This hollow link joins a robot arm's shoulder to its elbow; 500 are needed a year. Measure from the shoulder axis. At 124 mm it meets the shoulder housing's Ø200 face, which has a Ø160 socket 5 mm deep, sixteen M6 threads on a 183 mm circle and a 6 mm dowel midway between two of them. A rubber cover grips the rim of the link's Ø200 flange from 132 mm out, which leaves the joint's seam bare, and closes onto the link at Ø164, 151 to 153 mm out. At the far end the elbow housing's Ø119 lip has its face at 858 mm, with a Ø100 socket 9 mm deep and a 4 mm dowel at radius 53.5, in line with the first dowel. An O-ring of 1.5 mm cord lies in the corner of each socket. A two-part clamp, Ø148 outside, draws the lips together over a 0.15 mm shim; it has a 20° flank on this link's side and ends at 850.3 mm. A 19 mm conduit runs inside. Bending reaches 1800 N m and twist 1150 N m; the arm must keep out dust and jets of water (IP65).

The link must be light, hollow and shaped differently at each end, so I cast it in A356 around one sand core and turn both ends. Welding two machined ends to a tube would add joints right where the load enters.

The root is a 13 mm flange with a 4 mm pilot. Its sixteen screws are countersunk 0.3 mm below the surface, so the rubber cover lies over them. The tube starts at Ø166 there, just inside the screw heads.

From Ø164 the skin narrows to Ø128 at 560 mm, because the bending falls toward the elbow, then widens to Ø148 to run flush into the clamp. The wall is 5 mm. At the waist the section modulus is about 57,000 mm³, so the full 1800 N m gives 32 MPa, and 1150 N m of twist gives 10 MPa in shear.

The tip has an 8 mm pilot, a Ø119 lip with the 20° flank, and a loose dowel hole. Its Ø92 bore passes the conduit easily. A 1 mm chamfer on each end's pilot squeezes the O-ring in its socket by a fifth, which keeps the water out.

CAD program (CadQuery, mm):

```python
"""Upper arm."""

import math
import cadquery as cq

UPPER_ARM = 955  # shoulder axis (J2) to elbow axis (J3)
CLEARANCE = 6.6  # for M6
SUNK_HEAD = 2.24  # ISO 10642: head over thread
SHIM = 0.15  # diamond-coated friction shims

# the medium coupling, at the elbow
D, BORE, PILOT = 100, 92, 8
NECK, LIP = 113, 119
FACE, EDGE, WIDTH = 8, 3.2, 16
DOWEL, DOWEL_LENGTH, DOWEL_R = 4, 10, 53.5
FLANK = 20
PILOT_PLAY = 0.1  # the pilot only guides the faces together: their friction holds them
SPIGOT_CHAMFER = 1

SHOULDER_BRANCH_X, ELBOW_BRANCH_X = 124, 89

UPPER_ARM_SKIN = ((82, 150), (73, 270), (64, 560), (68, 750), (74, 850))
UPPER_ARM_WALL = 5
ROOT_FLANGE, ROOT_T = 200, 13  # the upper arm's flange under the rubber cover
ROOT_CIRCLE = 183
ROOT_SCREWS = 16
ROOT_M = 6
ROOT_SUNK = 0.3
ROOT_DOWEL = 6
ROOT_PILOT = 160
ROOT_PILOT_T = 4
ROOT_BORE = 150
ROOT_NECK = 6

UPPER_ARM_END = UPPER_ARM - ELBOW_BRANCH_X

z = SHOULDER_BRANCH_X
root_top = z + ROOT_T
root_r = (ROOT_PILOT - PILOT_PLAY) / 2
neck_r = UPPER_ARM_SKIN[0][0] + 1

spigot_r = (D - PILOT_PLAY) / 2
lip_z = UPPER_ARM_END - FACE - SHIM
flank_z = UPPER_ARM_END - FACE - EDGE
flank_drop = (LIP - NECK) / 2 * math.tan(math.radians(FLANK))
spigot_end = UPPER_ARM_END - FACE + PILOT

# the cored inside follows the skin
curve = cq.Edge.makeSpline([cq.Vector(r - UPPER_ARM_WALL, h) for r, h in UPPER_ARM_SKIN])
inside = [(p.x, p.y) for p in curve.positions([0.95, 0.8, 0.65, 0.5, 0.35, 0.2, 0.05])]
shoulder_r, shoulder_z = UPPER_ARM_SKIN[-1]

arm = (
    cq.Workplane("XZ")
    # pilot and flange
    .moveTo(ROOT_BORE / 2, z - ROOT_PILOT_T)
    .lineTo(root_r - SPIGOT_CHAMFER, z - ROOT_PILOT_T)
    .lineTo(root_r, z - ROOT_PILOT_T + SPIGOT_CHAMFER)
    .lineTo(root_r, z)
    .lineTo(ROOT_FLANGE / 2, z)
    .lineTo(ROOT_FLANGE / 2, root_top)
    .lineTo(neck_r, root_top)
    .lineTo(neck_r, root_top + ROOT_NECK)
    # skin
    .lineTo(*UPPER_ARM_SKIN[0])
    .spline(UPPER_ARM_SKIN[1:], includeCurrent=True)
    # clamp's neck, sloping lip and pilot
    .lineTo(NECK / 2, UPPER_ARM_END - WIDTH)
    .lineTo(NECK / 2, flank_z - flank_drop)
    .lineTo(LIP / 2, flank_z)
    .lineTo(LIP / 2, lip_z)
    .lineTo(spigot_r, lip_z)
    .lineTo(spigot_r, spigot_end - SPIGOT_CHAMFER)
    .lineTo(spigot_r - SPIGOT_CHAMFER, spigot_end)
    .lineTo(BORE / 2, spigot_end)
    # throat and cored inside
    .lineTo(BORE / 2, shoulder_z - 1.2 * UPPER_ARM_WALL)
    .lineTo(shoulder_r - UPPER_ARM_WALL - 1, shoulder_z - 2.6 * UPPER_ARM_WALL)
    .lineTo(*inside[0])
    .spline(inside[1:], includeCurrent=True)
    .lineTo(ROOT_BORE / 2, UPPER_ARM_SKIN[0][1])
    .close()
    .revolve(360, (0, 0, 0), (0, 1, 0))
)

# sunk screws and a dowel in the root flange
root_face = cq.Workplane("XY", origin=(0, 0, root_top))
arm = (
    arm.copyWorkplane(root_face)
    .polarArray(ROOT_CIRCLE / 2, 180 / ROOT_SCREWS, 360, ROOT_SCREWS)
    .cskHole(CLEARANCE, SUNK_HEAD * ROOT_M + 2 * ROOT_SUNK, 90, depth=ROOT_T)
)
arm = (
    arm.copyWorkplane(root_face)
    .pushPoints([(0, -ROOT_CIRCLE / 2)])
    .hole(ROOT_DOWEL + 0.03, ROOT_T)
)

# the elbow's dowel slips into the sloping lip, at -y
lip_face = cq.Workplane("XY", origin=(0, 0, lip_z))
dowel_depth = DOWEL_LENGTH / 2 + 0.5
for d, depth in ((DOWEL + 0.03, dowel_depth), (DOWEL - 0.2, dowel_depth + 0.6)):
    arm = arm.copyWorkplane(lip_face).pushPoints([(0, -DOWEL_R)]).hole(d, depth)

result = arm
```
